- Joins a plastic skirt to the underside of a robot base's steel deck, so that the skirt comes off from below.
- Datum: the skirt's flat inner face and the deck's underside, which are square to each other.
- Skirt: ABS, 3 mm thick, with no holes allowed in its visible face.
- Deck: its edge is 21 mm in from the datum face. An M5 thread in it lies 33 mm in.
- Room: within 19 mm of the face, the skirt's lower return leaves 14 mm under the deck.
- Load: the skirt's weight, and knocks from shoes and door frames.
- Indoors, floor-cleaning splashes.
- 1,000 a year, for long and short skirts alike.

The skirt's face must stay whole, so the block is glued behind it and screwed to the deck. ABS on ABS takes a solvent or structural glue well. A plain rectangle can be sawn from bar and drilled once, so 1,000 a year need no mould.

It measures 40 x 43 x 10 mm. The 40 x 10 mm end is the glue face. The length takes the M5 screw at 33 mm and leaves 10 mm of plastic past its axis. From the deck's edge inward, 22 mm of the block bears on steel, which resists tilting when the skirt is knocked. At 10 mm thick it stays 4 mm clear of the skirt's return. The screw hole is 5.5 mm, which leaves a little play for lining up the skirt.

The part in OpenSCAD (millimetres):

```openscad
// Skirt block.

$fn = 96;

clear_5 = 5.5;
block = [40, 43, 10];
block_screw = 33;
eps = 0.01;

// Holes that go down from their places.
module holes(places, diameter, depth) {
    for (p = places)
        translate(p + [0, 0, -depth - eps])
            cylinder(d = diameter, h = depth + 2 * eps);
}

difference() {
    translate([-block[0] / 2, 0, -block[2]])
        cube(block);
    holes([[0, block_screw, 0]], clear_5, block[2]);
}
```
